When the head of our positioner is wound down too far, something must stop it before the motor hits the frame. Please design the arm that carries the buffer. It hangs behind the carriage plate, which is 12 mm thick.

Origin: the plate's lower rear edge.
- The plate has two 6.6 mm holes for M6 screws from the front, 11 and 56 mm up, in the arm's centre plane.
- The buffer is 20 mm across, with an M6 stud 10 mm long. It mounts facing down, 49 mm behind the plate and 51 mm below the origin.
- Room: a post 14 mm to the right of the centre plane, and a drive plate 71 mm above the origin.

The buffer can push up with 6.6 kN if someone forces the handwheel. Indoor use, 150 a year.

The push comes 49 mm behind the plate, so the arm is a gusset on edge, deep where it is bent. One laser-cut piece of 12 mm S235 does it without welding. It clears the post by 8 mm and the drive plate by 5 mm.

Two M6 screws alone would slip under 6.6 kN. A toe therefore hooks 10 mm under the plate and takes the push directly, at about 6,600/(8.5 x 12) = 65 MPa after its rounded corner.

The screws only stop the arm from tipping. The lower one, 53 mm below the upper contact, carries about 6.4 kN, or half the yield of a class 8.8 screw. Both threads are tapped 16 mm deep into the edge.

At the plate the arm is 85 mm deep, and bending is about 22 MPa. A 24 mm long foot gives the buffer its seat, with an M6 thread 12 mm deep.

The part in CadQuery (millimetres):

```python
"""Stop arm. x runs backward from the carriage plate's back, y up from the spindle's axis, 216 above the brief's origin; the centre plane is z = 6."""

import math
import cadquery as cq

PITCH = {3: 0.5, 4: 0.7, 5: 0.8, 6: 1.0, 8: 1.25, 10: 1.5, 12: 1.75}
CORE = {3: 2.5, 4: 3.3, 5: 4.2, 6: 5.0, 8: 6.8, 10: 8.5, 12: 10.2}  # tap drills
POINT = 140  # carbide drills
CROSS_T = 12
CROSS_Y = 6
PAD_T = 8
GUIDE_H = 30
PLATE_BOTTOM = -216
SEAT_DEPTH = 1
PLATE_Y = -(PAD_T + GUIDE_H - SEAT_DEPTH)
ARM_T = 12
ARM_TOE = (10, 12)
ARM_TOP, ARM_KNEE, ARM_FOOT, ARM_SCREW_Y, ARM_THREAD = (24, -150), -225, -267, (-160, -205), 16  # the foot is level with the motor's underside, so the motor stops a buffer's height above the frame
BUMPER_STUD = 10
BUMPER_REACH = CROSS_Y + CROSS_T / 2 - PLATE_Y


def drill_depth(size, thread):
    return thread + math.ceil(2 * PITCH[size])


def tapped(size, thread):
    """A blind tapped hole, down from z = 0."""
    core, depth = CORE[size] / 2, drill_depth(size, thread)
    point = core / math.tan(math.radians(POINT / 2))
    return (
        cq.Workplane("XZ")
        .polyline([(0, 0), (size / 2, 0), (size / 2, -thread), (core, -thread), (core, -depth), (0, -depth - point)])
        .close()
        .revolve(360, (0, 0), (0, 1))
    )


def facing(origin, way):
    return cq.Plane(origin=origin, normal=way).location


near, far, toe = BUMPER_REACH - ARM_T, BUMPER_REACH + ARM_T, PLATE_BOTTOM - ARM_TOE[1]
inner_corner = cq.Vector(0, PLATE_BOTTOM, ARM_T / 2)
arm = (
    cq.Workplane("XY")
    .polyline([(0, ARM_TOP[1]), (0, PLATE_BOTTOM), (-ARM_TOE[0], PLATE_BOTTOM), (-ARM_TOE[0], toe), (near, ARM_FOOT), (far, ARM_FOOT), (far, ARM_KNEE), ARM_TOP])
    .close()
    .extrude(ARM_T)
    .edges("|Z")
    .filter(lambda e: (e.Center() - inner_corner).Length > 1)
    .fillet(1.5)
)
for y in ARM_SCREW_Y:
    arm = arm.cut(tapped(6, ARM_THREAD).val().moved(facing((0, y, ARM_T / 2), (-1, 0, 0))))
arm = arm.cut(tapped(6, BUMPER_STUD + 2).val().moved(facing((BUMPER_REACH, ARM_FOOT, ARM_T / 2), (0, -1, 0))))

result = arm
```
